- Joins two legs of a floor stand that carries a steel gas cabinet. Two rails run along the front and two along the back.
- The legs are upright 40 mm square steel tubes, with 520 mm between their facing sides.
- Heights are from the floor. The upper rail's top is level with the leg tops at 700 mm, and the cabinet's floor rests on it. The lower rail's centre is at 150 mm.
- At each end of an upper rail, an 8 mm steel corner plate joins its inner side over 60 mm, flush with the top.
- Worst load: the cabinet's whole weight, taken as 900 N, at mid-span of one rail while it is set down.
- Indoors, wiped with alcohol.
- 800 a year.

The rail has to span 520 mm, carry 900 N and meet a 40 mm leg flush. Square steel tube of 40 x 40 x 2 mm, the same section as the legs, does this with two square saw cuts and welds to them directly.

The load gives 900 x 520 / 4 = 117 N m at mid-span. With its rounded corners and the hole described below, the section has a modulus of about 3,300 mm³, so the stress is 35 MPa. The sag is about 0.2 mm, so the cabinet's floor stays level.

Welding closes both ends of the tube against the legs. A 4 mm hole through one wall at mid-length lets the heated air out, which would otherwise blow through the last of the weld. It faces down, where it collects no dirt.

The model, in CadQuery:

```python
"""Long rail. It runs along z, centred on the origin; in the stand -Y faces the floor."""

import cadquery as cq

WIDE = 600
LEG = 40
LEG_WALL = 2
LEG_R = 4
LONG_RAIL = WIDE - 2 * LEG
VENT = 4  # lets the air out of a rail as it is welded


def bore(d, z0, z1, plane="XY"):
    """A cylinder along the normal of the plane."""
    return cq.Workplane(plane).workplane(offset=z0).circle(d / 2).extrude(z1 - z0)


length = LONG_RAIL
vented = True

inside = LEG - 2 * LEG_WALL
hollow = cq.Workplane("XY").box(inside, inside, length).edges("|Z").fillet(LEG_R - LEG_WALL)
tube = cq.Workplane("XY").box(LEG, LEG, length).edges("|Z").fillet(LEG_R).cut(hollow)
if vented:
    tube = tube.cut(bore(VENT, 0, LEG, "XZ"))

result = tube
```
